An air conditioner stands in a bay in the side of a battery container, flush with the outside. Design the stand under it, which also closes the bay below the unit against rain and dust.

Depth is measured from the container's outer face, height from the ground.

- Bay: 1000 mm between two posts, which reach from depth 2 to 162.
- Below: a rail with its top at height 230, over the same depth as the posts, and behind it the floor at height 215.
- Air conditioner: 266 kg, 980 mm wide, underside at height 550, from depth 2 to 602. It has four M12 threads in its underside, 880 mm apart across the bay, at depths 260 and 540. They can only be reached from the room behind, from below.
- A cable passes at depth 700; stay within 690.

The room behind must meet IP55. One per container, 200 containers a year.

One folded sheet can be both seat and wall. It is 4 mm S235, cut by laser and bent twice into a bridge 1000 mm wide. The front leg stands on the rail at depth 14 and is the bay's outer wall; the back leg stands on the floor at depth 660. Welded to rail, posts and floor, it leaves no joint for rain below the seat. The joint between seat and unit is still open, and leads to the bolt holes and the room. The unit must be bedded in sealant over its full width, in front of the bolts, or the room misses IP55.

The top carries 266 x 9.81 = 2.6 kN. Taken as a plain strip with the weight spread over its 646 mm, it sees 2610 x 646 / 8 / (1000 x 4² / 6) = 79 MPa. The bends and the unit's own stiff base lower this.

Four 13.5 mm holes match the M12 threads. The bolts go in from below, so the back leg has two hand holes, 240 x 180 mm with 20 mm corners. They lie 320 mm to each side of the middle, 120 mm from the line of the bolts. The front leg has no openings. The stand is painted after welding.

CAD program (build123d, mm):

```python
"""Cooler stand. Its front is the wall under the air conditioner; a spanner reaches the bolts through its back.
x runs from the middle of the bay, y from the container's outer face; z = 0 is the top of the seat, 550 over the ground."""

from build123d import *

def grid(us, vs):
    return [(u, v) for u in us for v in vs]


def pair(apart, middle=0):
    return (middle - apart / 2, middle + apart / 2)


def span(ends):
    return ends[1] - ends[0]


BASE_Z, TOP_Z = (30, 230), (2730, 2870)  # bottom and top rails
WALL_Z = (BASE_Z[1], TOP_Z[0])
POST_W = 100
FRONT_POSTS = (3680, 6160, 7260, 8894)
FLOOR = 215
WALL_Y = 14
SILL_H = 100
OPEN_Z = (WALL_Z[0] + SILL_H, WALL_Z[1] - SILL_H)
COOLER_X = (FRONT_POSTS[1] + POST_W, FRONT_POSTS[2])
COOLER_GAP = 10
COOLER_Z = (550, OPEN_Z[1] - COOLER_GAP)
STAND_T, STAND_BACK, HAND_HOLES, HAND_HOLE = 4, 660, grid(pair(640), [-150]), (240, 180, 20)
COOLER_BOLTS = grid(pair(880), (260, 540))
CUT = Mode.SUBTRACT
CLEAR = {3: 3.4, 4: 4.5, 5: 5.5, 6: 6.6, 8: 9, 10: 11, 12: 13.5}


def front(y):
    """The plane at y for sketches in (x, z); it looks toward -y."""
    return Plane.XZ.offset(-y)


def side(x):
    """The plane at x for sketches in (y, z); it looks toward +x."""
    return Plane.YZ.offset(x)


def level(z):
    return Plane.XY.offset(z)


def folded(path, t):
    """Section of sheet t thick that lies left of the path, bent at each corner to an inside radius of t."""
    points = [Vector(*p) for p in path]
    ways = [(b - a).normalized() for a, b in zip(points, points[1:])]
    lefts = [Vector(-w.Y, w.X) for w in (ways[0], *ways, ways[-1])]
    others = [p + (a + b) * (t / (1 + a.dot(b))) for p, a, b in zip(points, lefts, lefts[1:])]
    bends = [(q, p) if a.cross(b).Z > 0 else (p, q) for p, q, a, b in zip(points[1:], others[1:], ways, ways[1:])]
    with BuildSketch() as section:
        Polygon(*points, *reversed(others), align=None)
        for corners, radius in zip(zip(*bends), (t, 2 * t)):
            fillet([v for v in section.vertices() if any((Vector(v) - c).length < 0.001 for c in corners)], radius)
    return section.sketch


def drill(plane, spots, d, depth=None):
    with Locations(*[plane * Pos(*spot) for spot in spots]):
        Hole(d / 2, depth)


def windows(plane, spots, w, h, r, depth):
    with BuildSketch() as outline:
        with Locations(*spots):
            RectangleRounded(w, h, r) if r else Rectangle(w, h)
    extrude(plane * outline.sketch, depth, both=True, mode=CUT)


with BuildPart() as stand:
    path = [(STAND_BACK, FLOOR - COOLER_Z[0]), (STAND_BACK, 0), (WALL_Y, 0), (WALL_Y, WALL_Z[0] - COOLER_Z[0])]
    extrude(side(0) * folded(path, STAND_T), span(COOLER_X) / 2, both=True)
    drill(level(0), COOLER_BOLTS, CLEAR[12], STAND_T)
    windows(front(STAND_BACK), HAND_HOLES, *HAND_HOLE, 2 * STAND_T)

result = stand.part
```
